A muscle sensor sits on the skin side of a forearm strap and has to stay put while the stump slides in over it. Design what holds it there.

The sensor is 18 mm square. Its top stands 7.4 mm above the strap. A flat lead, 3.3 mm wide, leaves the middle of the side that faces the wrist, about 3.4 mm above the strap. It is fixed to the sensor, and its other end carries a right-angled plug, 6.5 mm thick. The strap curves round the arm at a radius of 42 to 48 mm and is straight along it.

The stump enters from the elbow side and rubs across the sensor. The lead gets occasional tugs toward the wrist. The sensor must still feel the muscle's pressure on its top, and must come out when the strap is washed. Expect sweat. Quantity: 100 a year.

Something soft has to shut the sensor in on four sides without hiding the muscle from it. A cross of 1 mm fabric does that: cut flat, then folded over a form of the sensor. Its arms are 16 mm wide.

The two arms along the forearm slope down at only 35°, so the entering stump rides up instead of catching an edge. The side arms drop at 50°, and their hems turn up 24° to lie on the curved strap. All four hems are 4.5 mm long for sewing. Three are sewn; one side flap is only tucked in, and the sensor slides out there.

The wrist-side ramp has a 7 mm slit for the lead. It starts 3.5 mm down the slope, so the cloth above it stays whole and takes a push or a tug.

For washing, the lead has to follow the sensor out, plug and all, and strap and sewn hem close the slit below. A 4.4 mm slit would do for the 3.3 mm lead, but it is 2.1 mm narrower than the plug. At 7 mm the plug has 0.5 mm to spare, and the empty cloth lifts to let it under. That leaves 4.5 mm of hem to sew on each side of the slit.

The model, in build123d:

```python
"""Sensor pocket."""

import math
from functools import cache
from build123d import *

SENSOR_W = 18
SENSOR_H = 3.6
SENSOR_LIFT = 1
SPONGE_T = 2
PLATE_T = 0.8
POCKET_T, POCKET_FLAP_W, POCKET_BEND_R, POCKET_SLOPE, POCKET_TILT, POCKET_SIDE, POCKET_HEM = 1, 16, 1.5, 50, 24, 4.3, 4.5
POCKET_RAMP_SLOPE, POCKET_RAMP_L, POCKET_SLIT_AT, POCKET_SLIT_W = 35, 10.4, 3.5, 7  # the slit lets the lead's plug through


def sin(a):
    return math.sin(math.radians(a))


def cos(a):
    return math.cos(math.radians(a))


def polar(r, a):
    return r * cos(a), r * sin(a)


def block(x, y, z):
    """A box between two values of each axis."""
    return Solid.make_box(*(abs(b - a) for a, b in (x, y, z)), Plane((min(x), min(y), min(z))))


def strip(start, heading, thickness, legs):
    """The edge of a bent strip whose right side leaves start: legs are (straight length, bend to the left, inner radius)."""
    here, sides = Vector(*start), ([], [])
    for length, bend, radius in legs:
        left, ahead = Vector(*polar(1, heading + 90)), Vector(*polar(length, heading))
        for edges, out in zip(sides, (0, thickness)):
            edges.append(Edge.make_line(here + left * out, here + ahead + left * out))
        here += ahead
        if bend:
            centre = here + left * (radius + thickness if bend > 0 else -radius)
            turned = lambda p, share: centre + (p - centre).rotate(Axis.Z, bend * share)
            for edges, out in zip(sides, (0, thickness)):
                edges.append(Edge.make_three_point_arc(*(turned(here + left * out, share) for share in (0, 0.5, 1))))
            here, heading = turned(here, 1), heading + bend
    return Face(Wire([*sides[0], *sides[1], Edge.make_line(sides[0][0] @ 0, sides[1][0] @ 0), Edge.make_line(sides[0][-1] @ 1, sides[1][-1] @ 1)]))


SENSOR_TOP = SENSOR_LIFT + SENSOR_H + SPONGE_T + PLATE_T
POCKET_HALF = [(SENSOR_W / 2, -POCKET_SLOPE, POCKET_BEND_R), (POCKET_SIDE, POCKET_SLOPE + POCKET_TILT, POCKET_BEND_R), (POCKET_HEM, 0, 0)]
POCKET_RAMP = [(SENSOR_W / 2, -POCKET_RAMP_SLOPE, POCKET_BEND_R), (POCKET_RAMP_L, POCKET_RAMP_SLOPE, POCKET_BEND_R), (POCKET_HEM, 0, 0)]
POCKET_Z = SENSOR_TOP - 0.1


@cache
def make_sensor_pocket():
    """A fabric cross that shuts the sensor in on four sides. The stump rides up its rear ramp; the front one, slit for the ribbon, takes a push or a tug.

    Three hems are sewn to the strap; one side flap is only tucked in, so that the sensor comes out for washing.
    """
    start = (0, POCKET_Z)
    with BuildPart() as part:
        extrude(Plane.YZ * strip(start, 0, POCKET_T, POCKET_HALF), POCKET_FLAP_W / 2, both=True)
        extrude(Plane.XZ * strip(start, 0, POCKET_T, POCKET_RAMP), POCKET_FLAP_W / 2, both=True)
        mirror(about=Plane.XZ)
        mirror(about=Plane.YZ)
        add(block((-2 * SENSOR_W, -SENSOR_W / 2), (-POCKET_SLIT_W / 2, POCKET_SLIT_W / 2), (0, SENSOR_TOP + POCKET_T)), mode=Mode.SUBTRACT)
        extrude(Plane.XZ.rotated((0, 0, 180)) * strip(start, 0, POCKET_T, [POCKET_RAMP[0], (POCKET_SLIT_AT, 0, 0)]), POCKET_SLIT_W / 2, both=True)
    return part.part


result = make_sensor_pocket()
```
